Design the pin that carries a winch rope's sheave between two steel cheeks.

Distances are from the sheave's mid-plane:
- Cheeks 5 mm thick, from 42 to 47 mm each side, with 25.2 mm holes.
- Two taper roller bearings, bore 25 mm. Their inner rings are 17 mm wide, centred at 21.5 mm each side. They stand still and must slide on by hand with almost no play.
- Rings and spacers fill the 84 mm between the cheeks. The pin must clamp cheeks and stack together with at least 10 kN, and come out for service.

The sheave's load is 22.6 kN at rated pull and 30.4 kN when the winch brake slips, shared equally by the bearings. Rain and mud reach the ends. 12 a year.

Each bearing puts half the load on the pin, 23 mm from the middle of its cheek. At 30.4 kN that is 15.2 x 23 = 350 N m. A 25 mm pin with a 12 mm threaded hole in its end has a section modulus of about 1,450 mm³, so the stress is 241 MPa. I choose quenched and tempered 42CrMo4, whose yield of about 750 MPa at this size leaves a factor of 3.1.

The pin is turned with a head 35 mm across and 6 mm thick, which bears on one cheek. An M12 thread, 22 mm deep, takes a bolt and washer at the other end. The shank is 93 mm long, 1 mm less than the 94 mm over the cheeks, so the washer draws on the cheek and clamps the whole stack before it can touch the pin.

The shank is induction hardened and ground to 24.99 mm, so the bearing rings slide on without scoring it. A grinding wheel can't reach into a sharp corner under the head: the metal left there could hold the head off the cheek, whose hole is only 0.1 mm clear all round. So the shank has a relief groove against the head, 1 mm wide and 0.3 mm deep, where the wheel runs out. It lies in the outermost millimetre of the cheek's hole, where the pin hardly bends.

The steel is bare, and with rain and mud at its ends, rust could seize it in the cheeks' holes. So the shank is coated with water-resistant grease at each fitting, and the head and the washer are painted over once the bolt is tight. The thread is kept free of grease, because the bolt goes in with medium thread locker, which also keeps the water out.

The part in CadQuery (millimetres):

```python
"""Sheave pin."""

import cadquery as cq

B30305 = (25, 62, 18.25, 17, 15)
PIN_HEAD_T = 6
PIN_SHORT = 1
PIN_TAP = 22
PIN_FIT = {30: 0.06, 25: 0.01}
HEAD_R = 42
HEAD_T = 5
SHEAVE_GRIP = 2 * (HEAD_R + HEAD_T)
SHEAVE_PIN_RELIEF = (24.39, -SHEAVE_GRIP / 2, 1)  # diameter, from, width; the grinding wheel runs out here


def groove(d, start, width):
    """The ring that is cut away outside diameter d."""
    return cq.Workplane("XY", origin=(0, 0, start)).circle(d).circle(d / 2).extrude(width)


def pin_outside(d, grip, edge=1):
    """A pin about the middle of its grip; it ends just short, so that its end washer draws it tight."""
    head = (
        cq.Workplane("XY", origin=(0, 0, -grip / 2 - PIN_HEAD_T))
        .circle((d + 10) / 2)
        .extrude(PIN_HEAD_T)
        .edges("%CIRCLE")
        .chamfer(edge)
    )
    shank = (
        cq.Workplane("XY", origin=(0, 0, -grip / 2))
        .circle((d - PIN_FIT[d]) / 2)
        .extrude(grip - PIN_SHORT)
        .faces(">Z")
        .edges()
        .chamfer(edge)
    )
    return head.union(shank)


d = B30305[0]
grip = SHEAVE_GRIP

result = (
    pin_outside(d, grip)
    .cut(groove(*SHEAVE_PIN_RELIEF))
    .faces(">Z")
    .workplane(origin=(0, 0, 0))
    .hole(12, PIN_TAP)
)
```
